Under the roof of a control bay we need something that takes the bolts of the cabinet above and also anchors a stay of the bay's drop-down flap. There is one at each side of the bay, 400 a year in all.

Datum: the roof's underside and the bay's front plane.
- Two M8 bolts come down through the 2.5 mm roof, 60 and 290 behind the front plane, on one line.
- The stay turns on a shoulder screw with an M5 thread 7 long. Its axis runs across the bay, 88.5 below the roof and 20 behind the front plane. The screw seats 15 inboard of the bolt line.
- The bay's wall is 37.5 outboard of that line.

If someone leans on the open flap, one stay may pull with 950 N, forward and 40 degrees downward. Indoors, dry. One part for both sides would be welcome.

Sheet of 2.5 mm is too thin for an M8 thread, and the stay needs an arm that hangs down. One flat bar can do both. It is S235, 30 x 10 mm, with two M8 threads through its full thickness, and it is welded under the roof and coated with the box.

The front end is bent down on a middle radius of 20 mm into a leg that ends 98.5 mm below the roof. The 950 N pull makes about 53 N m in the bend. With a section modulus of 30 x 10² / 6 = 500 mm³ that is 107 MPa, against a yield of 235.

The pivot's M5 thread goes into the leg's edge, 15 mm from the bolt line. I tap both edges, 9 mm deep, so the same bar fits left and right. The two drillings still leave over 4 mm between their points.

CAD program (CadQuery, mm):

```python
"""Nut bar. Takes the cabinet's bolts under the bay's roof; its front end is bent down, and carries a side stay of the flap."""

import cadquery as cq

PITCH = {3: 0.5, 4: 0.7, 5: 0.8, 6: 1, 8: 1.25}  # coarse threads, ISO 261
STAND_H = 470
BAY_H = 300
CABINET_Z = STAND_H + BAY_H
SHEET = 2.5  # thickness and inside bend radius of boxes and doors
CABINET_BOLT_YS = (60, 290)
NUT_BAR_W = 30
NUT_BAR_T = 10
HINGE_IN = 9  # the pin, from the outer edge
PIVOT_THREAD = 7
STAY_W = 20
FLAP_PIN_Z = STAND_H + HINGE_IN
SIDE_STAY_PIN_Y, SIDE_STAY_PIN_Z = 20, FLAP_PIN_Z + 200
NUT_BAR_BEND, NUT_BAR_LEG = 20, CABINET_Z - SHEET - SIDE_STAY_PIN_Z + STAY_W / 2


def drilled(d, depth):
    """The room that a drill leaves from z = 0 down, with its point."""
    return (
        cq.Workplane("XZ")
        .polyline([(0, 0), (d / 2, 0), (d / 2, -depth), (0, -depth - 0.3 * d)])
        .close()
        .revolve(360, (0, 0), (0, 1))
    )


def tapped(d, depth):
    thread = cq.Workplane("XY").circle(d / 2).extrude(-depth)
    return thread.union(drilled(d - PITCH[d], depth + 3 * PITCH[d]))


rear = CABINET_BOLT_YS[1] + NUT_BAR_W / 2
leg_front = SIDE_STAY_PIN_Y - NUT_BAR_T / 2
leg_rear = SIDE_STAY_PIN_Y + NUT_BAR_T / 2
outer_bend = NUT_BAR_BEND + NUT_BAR_T / 2
inner_bend = NUT_BAR_BEND - NUT_BAR_T / 2

bar = (
    cq.Workplane("YZ")
    .moveTo(rear, 0)
    .lineTo(leg_front + outer_bend, 0)
    .tangentArcPoint((-outer_bend, -outer_bend))
    .lineTo(leg_front, -NUT_BAR_LEG)
    .lineTo(leg_rear, -NUT_BAR_LEG)
    .lineTo(leg_rear, -outer_bend)
    .tangentArcPoint((inner_bend, inner_bend))
    .lineTo(rear, -NUT_BAR_T)
    .close()
    .extrude(NUT_BAR_W / 2, both=True)
)

bolt_holes = (
    cq.Workplane("XY")
    .pushPoints([(0, y) for y in CABINET_BOLT_YS])
    .circle(8 / 2)
    .extrude(-NUT_BAR_T)
)
bar = bar.cut(bolt_holes)  # M8

# One in each edge of the leg, so that the bar fits on either side.
pivot = (
    tapped(5, PIVOT_THREAD + 2)
    .rotate((0, 0, 0), (0, 1, 0), 90)
    .translate((NUT_BAR_W / 2, SIDE_STAY_PIN_Y, -NUT_BAR_LEG + STAY_W / 2))
)
result = bar.cut(pivot).cut(pivot.mirror("YZ"))
```
